- Holds the outer bead of a foam-filled tyre on the drive wheel of a self-driving wheelchair, and comes off to change the tyre.
- It lies on the flat end of the wheel's hub, 100 mm in diameter. Datum: that face and the wheel's axis.
- The hub has six M5 threads, equally spaced on an 82 mm circle and 14 mm deep, and a central recess of 62 mm with the axle nut in it. A socket must reach the nut.
- The bead sits on the 100 mm diameter and is squeezed 3 mm as the wheel is closed. The sidewall flares out from 124 mm diameter.
- Side force on the tyre: up to 720 N.
- Room: the tyre's side stands 15 mm outside the datum face; stay within it, with the fixings.
- 100 a year.

The ring is a removable rim flange: flat, loaded sideways by the bead, and open in the middle. That is a laser-cut part, made here from 5 mm 5052-H32.

The outside is 122 mm, so it covers 11 mm of bead and stops just short of the sidewall's flare. The bead pushes the ring away from the hub, so only the screws hold it, 20 mm inside its edge. A quarter of the ring is 64 mm long on the screws' circle, or 53 mm less two holes. If it took the whole 720 N at its edge, the bending stress would be 720 × 20 / (53 × 5² / 6) = 65 MPa, about a third of the 190 MPa at which 5052-H32 yields. The thickness is therefore ample, and with 5 mm cap-screw heads it ends 10 mm out, inside the tyre's side.

The 62 mm bore matches the hub's recess and leaves the axle nut open to a socket. Six 5.5 mm clearance holes let the ring float until the screws are tightened evenly, which also draws the squeezed beads together. Both faces are alike, so it fits either way round.

The part in build123d (millimetres):

```python
"""Rim ring."""

import math
from collections import namedtuple
from build123d import *

Z = Vector(0, 0, 1)
UP = (Align.CENTER, Align.CENTER, Align.MIN)
CLEAR = {3: 3.4, 4: 4.5, 5: 5.5, 6: 6.6, 8: 9, 10: 11}
Drill = namedtuple("Drill", "at along d depth kind", defaults=["plain"])  # kind: plain, tap or ream


def sin(degrees):
    return math.sin(math.radians(degrees))


def cos(degrees):
    return math.cos(math.radians(degrees))


def polar(radius, *angles):
    return [(radius * cos(a), radius * sin(a)) for a in angles]


def facing(origin, z):
    return Location(Plane(origin, z_dir=z))


def down(spots, top, d, depth, kind="plain"):
    """Holes drilled along -z from the height top."""
    return [Drill((x, y, top), -Z, d, depth, kind) for x, y in spots]


RIM_D = 122
RIM_T = 5
RIM_BORE = 62
RIM_SCREWS = polar(41, *range(30, 360, 60))


def rod(at, direction, d, length, mode=Mode.ADD):
    with Locations(facing(at, direction)):
        Cylinder(d / 2, length, align=UP, mode=mode)


def drill(holes):
    for hole in holes:
        rod(hole.at, hole.along, hole.d, hole.depth, Mode.SUBTRACT)


with BuildPart() as ring:
    Cylinder(RIM_D / 2, RIM_T, align=UP)
    drill(down([(0, 0)], RIM_T, RIM_BORE, RIM_T) + down(RIM_SCREWS, RIM_T, CLEAR[5], RIM_T))

result = ring.part
```
